One key on a toy gamepad works two switches, left and right, and must never close both. Heights are from the circuit board's top, z = 0; the key's centre is the datum.

The switches stand at x = ±4.9, bodies 6 mm square and 3.5 high, so 3.8 mm apart, plunger tops at z = 4.3, stroke 0.3 mm, force 1.6 N each. The shell above runs from z = 6.1 to 7.7. Its opening is two circles of 7.2 mm at x = ±4.9, joined by a waist 3.7 mm wide. Two forks hang from the shell at y = ±3.75, each 1.1 thick, with slots 1.8 wide that are open at the bottom and end just under the shell. The board is screwed on last, from below, and is stiff enough to press on. A child may press anywhere, also in the middle. 100,000 a year.

Pressed in the middle, a key that rests only on its two switches would close both. So this one has a foot, 1.4 × 3 mm, that ends 0.05 mm above the board and takes the push. The key can then only tip, and a tilt of 3.5° moves a lobe by 4.9 × sin 3.5° = 0.3 mm, the switch's stroke. The forks hold the trunnions, 5 mm above the board, to 0.1 mm sideways, so the foot can't just roll: it slides by up to 5 × sin 3.5° = 0.3 mm as the key tips. Its edges are rounded so that they don't catch.

Trunnions of 1.6 mm lie in the forks with 0.1 mm a side. They guide the key, and being 8.6 mm long they can't pass the waist, so the key stays in.

It is moulded in ABS and parted on the trunnions' axis. The lobes are 6.8 mm across, 0.2 mm clear of the opening, and stand 1 mm proud. They are hollow with 1.1 mm walls, and a 2 mm stem in each reaches its plunger.

CAD program (CadQuery, mm):

```python
"""Rocker key. Here z counts from the gamepad's underside: the board's top, the brief's z = 0, is at z = 18.5 (SENDER_TOP)."""

import cadquery as cq

DRAFT = 0.6
TACT_H = 4.3
KEY_FLOAT = 0.3
PAD_ROOF_Z = 24.6
LOBE_X = 4.9
LOBE_D = 6.8
WAIST_W = 3.3
ROCKER_TOP_Z = 27.2
TRUNNION_D = 1.6
TRUNNION_Z, TRUNNION_Y = PAD_ROOF_Z - KEY_FLOAT - TRUNNION_D / 2, 4.3
ROCKER_FOOT, ROCKER_FOOT_GAP = (1.4, 3), 0.05
SENDER_Z = 16.9
SENDER_T = 1.6
SENDER_TOP = SENDER_Z + SENDER_T
SIDES = (-1, 1)


def level(z):
    """An upright workplane at height z."""
    return cq.Workplane("XY", origin=(0, 0, z))


foot = SENDER_TOP + TACT_H
lobes = [(side * LOBE_X, 0) for side in SIDES]
key_z = PAD_ROOF_Z - 0.3
key_h = ROCKER_TOP_Z - key_z
part = (
    level(key_z)
    .pushPoints(lobes)
    .circle(LOBE_D / 2)
    .extrude(key_h)
    .union(level(key_z).rect(2 * LOBE_X, WAIST_W).extrude(key_h))
    .faces(">Z")
    .edges()
    .fillet(0.3)
)

trunnion_foot = TRUNNION_Z - TRUNNION_D / 2
part = part.union(level(trunnion_foot).rect(3.2, WAIST_W).extrude(PAD_ROOF_Z - trunnion_foot))
part = part.union(
    cq.Workplane("XZ", origin=(0, 0, TRUNNION_Z)).circle(TRUNNION_D / 2).extrude(TRUNNION_Y, both=True)
)

# the fulcrum: it stands on the board, so that only one switch closes
fulcrum = (
    level(trunnion_foot)
    .workplane(invert=True)
    .rect(*ROCKER_FOOT)
    .extrude(trunnion_foot - SENDER_TOP - ROCKER_FOOT_GAP, taper=DRAFT)
)
part = part.union(fulcrum).faces("<Z").edges("|Y").fillet(0.55)

pocket_h = ROCKER_TOP_Z - 1.3 - foot
pockets = level(foot).pushPoints(lobes).circle((LOBE_D - 2.2) / 2).extrude(pocket_h)
pins = level(foot).pushPoints(lobes).circle(2 / 2).extrude(pocket_h).faces("<Z").edges().chamfer(0.6)

result = part.cut(pockets).union(pins)
```
